An 80 g toy quadcopter gets its bird-of-prey look from this top cover, which also hides the openings in its deck. Coordinates start midway between the four rotors: x forward, z from the ground.

- Deck: flat at z 34.5, with openings from x −50 to 33 and out to y ±14.
- Fixing: 1.4 × 5 mm thread-forming screws from below at (38.5, 0) and (4.3, ±12.6), in 3.3 mm cups with floors at z 32.8.
- Eyes: a lens enters from inside; outline (40.5, 5.1), (47, 5.3), (44, 8.5), (40.5, 7.2), and mirrored.
- Beak: its 1 mm collar is glued inside the front, x 48 to 49, and needs a stop behind it.
- A dark panel glued inside must show along the spine, x −48 to 5, y within ±5.7.
- Propellers sweep 28 mm round (±47, ±48.5).
- Stay below z 55.
- Upside-down landings from 1 m.
- 100,000 a year.

Three pieces are glued into this cover, so it is moulded in ABS, which bonds well, with a 1 mm wall. At 35 mm wide it covers the deck's widest opening with about 3 mm to spare each side, and its edge stays about 6 mm clear of the propellers.

The spine is pierced by honeycomb cells with 2 mm ribs between them. The dark panel shows through, and the cells form straight up and down in the mould. The front edge, the brow, leans 59° forward over the beak. A bulkhead about 0.7 mm thick, ending at x 48, gives the beak's collar its stop.

Two fins 1.1 mm thick rise to about z 49, for the look of raised feathers. They lean outward, so their outer faces need two slides in the mould. They are also this cover's highest points, so the drop test has to include upside-down landings.

Three 3 mm bosses reach down into the deck's cups and locate the cover before the screws go in.

The part in build123d (millimetres):

```python
"""Canopy."""

import functools
import math
from build123d import *

DECK = 34.5  # top of the deck
DRAFT = 1
SCREW_L = 5
PILOT = 1.1
BOSS_D = 3
CANOPY_SCREWS = [(38.5, 0), (4.3, 12.6), (4.3, -12.6)]
CANOPY_SEAT = 32.8  # the canopy's bosses stand in cups of the deck
CANOPY_SHARES = (0, 0.3, 0.55, 0.8, 0.94)
CANOPY = [
    (-54, 17.5, (34.9, 34.9, 34.8, 34.6, 33.8)),
    (-43, 17.5, (37.0, 36.5, 36.0, 35.5, 34.6)),
    (-32, 17.5, (39.2, 38.9, 38.1, 37.2, 35.8)),
    (-20, 17.5, (41.0, 40.3, 39.0, 38.2, 36.5)),
    (-8, 17.5, (42.3, 41.3, 39.9, 38.8, 36.8)),
    (4, 17.5, (43.6, 42.9, 41.6, 39.5, 37.0)),
    (16, 17.5, (45.0, 44.3, 42.8, 40.0, 37.1)),
    (28, 17.2, (46.0, 45.0, 43.0, 39.8, 36.9)),
    (39, 15, (45.5, 44.3, 42.2, 39.1, 36.4)),
    (49, 11.3, (43.3, 42.2, 40.4, 37.9, 35.8)),
    (58, 6.8, (40.2, 39.5, 38.3, 36.5, 35.0)),
]
CANOPY_WALL = 1
TAIL_TIP, TAIL_SWEEP, TAIL_LEAN = -51.3, 41, 20  # the V of the tail: its point, and its angles from X and from upright
BROW_FOOT, BROW_LEAN = 45.2, 59  # the brow's edge leans forward over the beak
FEATHER = [(9.5, 5.5, 44.1), (21, 7.8, 42.2), (31, 8.5, 41.9), (41, 7.4, 42.9)]  # floor line of the scoop beside the crest
FIN_ROOT, FIN_TOP = [(-34.5, 10.8, 36.6), (-9, 9.4, 38.2)], [(-32.3, 13.3, 49.1), (-27.5, 12.8, 49.4)]
FIN_T = 1.1
COMB_SIDE, COMB_RIB, COMB_FIRST, COMB_GROOVE = 6.75, 2, -45.9, 0.5
COCKPIT = [(5.4, 1.6), (3.6, 3.6), (-10, 4.9), (-30, 5.7), (-42.2, 5.4), (-48.4, 0.2)]
EYE = [(40.5, 5.1), (47, 5.3), (44, 8.5), (40.5, 7.2)]
EYE_STREAK, STREAK_DEPTH = [(45, 6.2), (47.1, 5.6), (53, 5), (53, 11), (47.5, 9.8), (44.2, 8.3)], 0.2  # a shallow field from the eye to the brow's edge
EYE_BRIDGE = 38.2
BEAK = [(48, 8.2, 31.8, 40.4), (53, 6.5, 32.1, 39.6), (57, 4.5, 32.5, 38.5), (61, 2.4, 33, 36.7), (63.2, 1.1, 33.5, 35.4), (63.9, 0.4, 34, 34.7)]  # x, half width, bottom, top
BULKHEAD_T, BULKHEAD_LOW = 0.7, 36.8  # in the canopy, behind the beak's collar


def slope(angle):
    return math.tan(math.radians(angle))


def both_sides(half):
    """A whole outline from its left half, which runs from the front to the rear."""
    return [*half, *((x, -y) for x, y in reversed(half))]


def rectangle(x0, x1, y0, y1):
    return [(x0, y0), (x1, y0), (x1, y1), (x0, y1)]


def inset(outline, by):
    """The outline with its edges moved inward: all by one size, or each by its own."""
    sides = list(zip(outline, [*outline[1:], outline[0]]))
    turn = math.copysign(1, sum(a[0] * b[1] - b[0] * a[1] for a, b in sides))
    lines = []
    for (a, b), step in zip(sides, by if isinstance(by, list) else [by] * len(sides)):
        nx, ny = turn * (a[1] - b[1]) / math.dist(a, b), turn * (b[0] - a[0]) / math.dist(a, b)
        lines.append((nx, ny, nx * a[0] + ny * a[1] + step))
    return [((c * e - f * b) / (a * e - d * b), (a * f - d * c) / (a * e - d * b)) for (a, b, c), (d, e, f) in zip([lines[-1], *lines], lines)]


def between(first, z0, second, z1, plane=Plane.XY):
    """A straight-sided solid from one outline to another."""
    with BuildPart() as solid:
        for outline, level in ((first, z0), (second, z1)):
            with BuildSketch(plane.offset(level)):
                Polygon(*outline, align=None)
        loft(ruled=True)
    return solid.part


def prism(outline, z0, z1, draft=0, plane=Plane.XY):
    """The outline at z0, drawn in by the draft toward z1."""
    if draft:
        return between(outline, z0, inset(outline, abs(z1 - z0) * slope(draft)), z1, plane)
    with BuildPart() as solid:
        with BuildSketch(plane.offset(min(z0, z1))):
            Polygon(*outline, align=None)
        extrude(amount=abs(z1 - z0), dir=plane.z_dir)
    return solid.part


def turned(profile, start=0, end=360):
    """A profile of (radius, height) turned about Z between two angles; a third size rounds that corner."""
    with BuildPart() as solid:
        with BuildSketch(Plane.XZ.rotated((0, 0, start))) as section:
            Polygon(*(corner[:2] for corner in profile), align=None)
            for *corner, radius in (corner for corner in profile if len(corner) == 3):
                fillet(section.vertices().sort_by_distance(corner)[0], radius)
        revolve(axis=Axis.Z, revolution_arc=end - start)
    return solid.part


def post(at, d, z0, z1, draft=DRAFT, plane=Plane.XY):
    """A round boss or core pin, d across at z0 and thinner by the draft toward z1."""
    return plane.location * Pos(*at) * turned([(0, z0), (d / 2, z0), (d / 2 - abs(z1 - z0) * slope(draft), z1), (0, z1)])


def pair(shape):
    return [shape, shape.mirror(Plane.XZ)]


@functools.cache
def hull(depth=0):
    """The canopy's skin, or the surface that lies so deep under it, closed well below the deck."""
    with BuildPart() as solid:
        for k, (x, half, heights) in enumerate(CANOPY):
            before, after = CANOPY[max(k - 1, 0)], CANOPY[min(k + 1, len(CANOPY) - 1)]
            narrowing = (after[1] - before[1]) / (after[0] - before[0])
            line = [*(Vector(half * share, z) for share, z in zip(CANOPY_SHARES, heights)), Vector(half + 0.45, DECK - 3)]
            ways = [Vector(1, 0), *((c - b).normalized() + (b - a).normalized() for a, b, c in zip(line, line[1:], line[2:])), Vector(0.1, -1)]
            line = [p + Vector(way.normalized().Y * math.hypot(1, narrowing), -way.normalized().X * 1.03) * depth for p, way in zip(line, ways)]
            with BuildSketch(Plane.YZ.offset(x)):
                with BuildLine():
                    arch = Spline(*(Vector(-p.X, p.Y) for p in line[:0:-1]), *line)
                    Line(arch @ 1, arch @ 0)
                make_face()
        loft()
    return solid.part


def tail_wedge(depth=0):
    """All that lies ahead of the two leaning faces of the tail."""
    tip, reach = TAIL_TIP + depth / math.sin(math.radians(TAIL_SWEEP)) / math.cos(math.radians(TAIL_LEAN)), 40
    outline = lambda z: [(x := tip + (z - DECK) * slope(TAIL_LEAN) / math.sin(math.radians(TAIL_SWEEP)), 0), (x + reach, -reach * slope(TAIL_SWEEP)), (90, -reach * slope(TAIL_SWEEP)), (90, reach * slope(TAIL_SWEEP)), (x + reach, reach * slope(TAIL_SWEEP))]
    return between(outline(DECK - 5), DECK - 5, outline(DECK + 16), DECK + 16)


def feather(depth=0):
    """The scoop beside the crest: a V with a steep inner and a flat outer side."""
    with BuildPart() as scoop:
        for x, y, z in FEATHER:
            with BuildSketch(Plane.YZ.offset(x)):
                Polygon((y, z - depth), (y + 7, z - depth + 0.4), (y + 7, z + 6), (y - 5, z + 6), (y - 5, z + 3.8 - depth), align=None)
        loft()
    return scoop.part


@functools.cache
def canopy_body(depth=0):
    with BuildPart() as solid:
        add(hull(depth))
        add(tail_wedge(depth), mode=Mode.INTERSECT)
        add(pair(feather(depth * 1.15)), mode=Mode.SUBTRACT)
    return solid.part


def fin_plane():
    (rear, front), top = map(Vector, FIN_ROOT), Vector(FIN_TOP[0])
    return Plane(origin=rear, x_dir=front - rear, z_dir=(front - rear).cross(top - rear))


def fin():
    plane = fin_plane()
    corners = [plane.to_local_coords(Vector(p)) for p in (*FIN_ROOT, *FIN_TOP[::-1])]
    with BuildPart() as blade:
        with BuildSketch(plane) as outline:
            Polygon(*((p.X, p.Y) for p in corners), align=None)
            fillet(outline.vertices().sort_by(Axis.Y)[-2:], 0.6)
        extrude(amount=FIN_T / 2, both=True)
    return blade.part


def comb(rib, margin=0):
    """The honeycomb's cells between ribs of that width, as upright prisms."""
    pitch, half = 1.5 * COMB_SIDE, COMB_SIDE * math.sqrt(3) / 2
    centres = [(COMB_FIRST + k * pitch, y) for k in range(6) for y in ((half, -half) if k % 2 else (0,))]
    with BuildPart() as cells:
        with BuildSketch(Plane.XY.offset(DECK - 2)):
            with Locations(*centres):
                RegularPolygon(COMB_SIDE - rib / math.sqrt(3), 6)
            Polygon(*inset(both_sides(COCKPIT), margin), align=None, mode=Mode.INTERSECT)
        extrude(amount=15)
    return cells.part


def comb_grooves():
    """A fine line along the middle of each rib."""
    return prism(inset(both_sides(COCKPIT), 0.1), DECK - 1, 47) - comb(COMB_GROOVE, -0.5) - hull(0.15)


def eye_prism(less=0):
    return prism(inset(EYE, less - 0.05), EYE_BRIDGE, 47, DRAFT)


def streak_backs(play=0):
    """Under the eyes' fields the wall steps in, and keeps its thickness."""
    return pair(prism(inset(EYE_STREAK, -0.6 - play), DECK - 1, 47) - hull(CANOPY_WALL + STREAK_DEPTH + play))


def brow_cut():
    """All below the deck, and ahead of the brow's edge."""
    return prism([(-70, DECK), (BROW_FOOT, DECK), (BROW_FOOT + 16 * slope(BROW_LEAN), DECK + 16), (80, DECK + 16), (80, 20), (-70, 20)], -30, 30, plane=Plane.XZ)


@functools.cache
def make_canopy():
    with BuildPart() as canopy:
        add(canopy_body())
        add(pair(fin()))
        add(canopy_body(CANOPY_WALL) - streak_backs(), mode=Mode.SUBTRACT)
        add(brow_cut(), mode=Mode.SUBTRACT)
        add(comb(COMB_RIB), mode=Mode.SUBTRACT)
        add(comb_grooves(), mode=Mode.SUBTRACT)
        add(pair(prism(EYE_STREAK, DECK, 47) - hull(STREAK_DEPTH)), mode=Mode.SUBTRACT)
        add(pair(eye_prism()), mode=Mode.SUBTRACT)
        collar = BEAK[0][0] - 0.02
        add(prism(rectangle(collar - BULKHEAD_T - 0.1, collar, -12, 12), 43.5, BULKHEAD_LOW, 0.5) & hull(CANOPY_WALL / 2))
        add([post(at, BOSS_D, CANOPY_SEAT, 47, -0.5) & hull(CANOPY_WALL / 2) for at in CANOPY_SCREWS])
        add([post(at, PILOT, CANOPY_SEAT, CANOPY_SEAT + SCREW_L, 0) for at in CANOPY_SCREWS], mode=Mode.SUBTRACT)
    return canopy.part


result = make_canopy()
```
